A robot's forearm tube has to be joined to the wrist joint by a hollow end piece, 300 a year. With the wrist joint's face as datum, that face is Ø110 and has a Ø44 bore, eight M5 threads on Ø58 and, midway between two of them, a Ø4 dowel on Ø89 that stands 6 mm proud. The tube, Ø95 with 5 mm walls, begins 48 mm away; its mouth is bored to Ø86 for 38 mm and has six countersunk M5 holes round it, 12 mm from the end, one of them in line with the dowel. Four cables, 15.3 mm wide side by side, pass through the middle. The M5 screws into the joint can be reached only from the tube's side, before the tube goes on. The joint bends the piece with up to 200 N m, and the load's offset twists it with about 51 N m. It is exposed to dust and splashes.

The piece narrows from Ø110 to the tube within 48 mm and is hollow, so it is sand-cast in A356 round a core. The faces, pilot and spigot that set the arm's line are then turned.

At the joint a 4 mm pilot enters the Ø44 bore, and eight M5 screws pass a 10 mm flange. At 6 kN each they hold 8 × 6,000 × 0.15 × 0.029 = 210 N m by friction against the 51 N m twist. Two bare turned faces would still let dust and splashes creep in, so a thin bead of anaerobic flange sealant goes round the face just before it is screwed on. It runs on Ø101, in the middle of the 8 mm between the dowel, which reaches out to Ø93, and the face's chamfer at Ø109. That keeps it well clear of the screws, whose grip stays metal on metal.

At the tube a spigot Ø85.8 and 36 mm long leaves 0.1 mm a side for epoxy, and six radial M5 screws back up the bond. Over that area the twist gives only 0.12 MPa.

The spigot's bore is Ø71. The screw heads on Ø58 reach out to Ø66.5, so screws and key go straight down through it. The cables use a Ø32 hole in the flange.

CAD program (CadQuery, mm):

```python
"""Forearm head."""

import math
import cadquery as cq

FOREARM = 810
DOWEL_LENGTH = {4: 12, 5: 14, 6: 16}  # by diameter

# Wrist joint
JOINT_D, BRANCH, MOUTH = 110, 77, 44
OUT_CIRCLE, DOWEL = 89, 4
LINK_CIRCLE, LINK_COUNT, LINK_D = 58, 8, 5

# Forearm tube
TUBE_D, TUBE_WALL, TUBE_END = 95, 5, 685
LINK_SPIGOT, TUBE_SCREWS, TUBE_SCREW_IN = 36, 6, 12
SEAT_CUT, SEAT_GLUE = 0.5, 0.1  # each end of a tube is faced and bored true; the cut and the glue's gap are a side

LENGTH = FOREARM - BRANCH - TUBE_END
FLANGE = 10
CLEAR = {2.5: 2.9, 3: 3.4, 4: 4.5, 5: 5.5, 6: 6.6, 8: 9, 10: 11}
DRILL_POINT = math.tan(math.radians(20))


def outline(points):
    """A closed outline; a third number rounds that corner."""
    corners = [p[:2] for p in points]
    sketch = cq.Sketch().polygon(corners + corners[:1])
    for x, y, radius in (p for p in points if len(p) == 3):
        sketch = sketch.reset().vertices(cq.selectors.NearestToPointSelector((x, y, 0))).fillet(radius)
    return sketch.reset()


def link_end_outside():
    """From the pilot that enters the joint, over the taper, to the spigot for the tube."""
    joint_r, r, n = JOINT_D / 2, TUBE_D / 2, LENGTH
    seat, straight = r - TUBE_WALL + SEAT_CUT - SEAT_GLUE, 0.2 * n
    pilot = [(MOUTH / 2 - 6, -4), (MOUTH / 2 - 0.02, -4), (MOUTH / 2 - 0.02, 0)]
    return [*pilot, (joint_r, 0), (joint_r, straight, 60), (r + 0.5, n - 0.15 * n, 60), (r + 0.5, n), (seat, n), (seat, n + LINK_SPIGOT)]


def link_end_inside():
    """The cored room, from the spigot's mouth down to the flange."""
    room, n, bore = JOINT_D / 2 - 7, LENGTH, TUBE_D / 2 - TUBE_WALL - 7
    return [(bore, n + LINK_SPIGOT), (bore, n - 0.15 * n - 2), (room, max(0.2 * n, FLANGE + 5)), (room, FLANGE, 2)]


# The face at z = 0 closes on a bead of flange sealant on a 101 mm circle, which is left out
outside = link_end_outside()
profile = outline([*outside, *link_end_inside(), (outside[0][0], FLANGE)])
part = cq.Workplane("XZ").placeSketch(profile).revolve(360, (0, 0, 0), (0, 1, 0))
for end_face in ("<Z", ">Z"):
    part = part.faces(end_face).edges(cq.selectors.RadiusNthSelector(-1)).chamfer(0.5)

link_holes = (
    cq.Workplane("XY")
    .polarArray(LINK_CIRCLE / 2, 180 / LINK_COUNT, 360, LINK_COUNT)
    .circle(CLEAR[LINK_D] / 2)
    .extrude(FLANGE)
)
part = part.cut(link_holes)

# Blind dowel hole that ends in the drill's point
dowel_depth = DOWEL_LENGTH[DOWEL] / 2 + 1.5
dowel_hole = (
    cq.Workplane("XZ", origin=(OUT_CIRCLE / 2, 0, 0))
    .polyline([(0, 0), (DOWEL / 2, 0), (DOWEL / 2, dowel_depth), (0, dowel_depth + DOWEL / 2 * DRILL_POINT)])
    .close()
    .revolve(360, (0, 0, 0), (0, 1, 0))
)
part = part.cut(dowel_hole)

# Screws round the tube
tube_screw = (
    cq.Workplane("YZ", origin=(TUBE_D / 2 - 0.4, 0, LENGTH + TUBE_SCREW_IN))
    .circle(5 / 2)
    .extrude(-14)
)
for k in range(TUBE_SCREWS):
    part = part.cut(tube_screw.rotate((0, 0, 0), (0, 0, 1), 360 * k / TUBE_SCREWS))

result = part
```
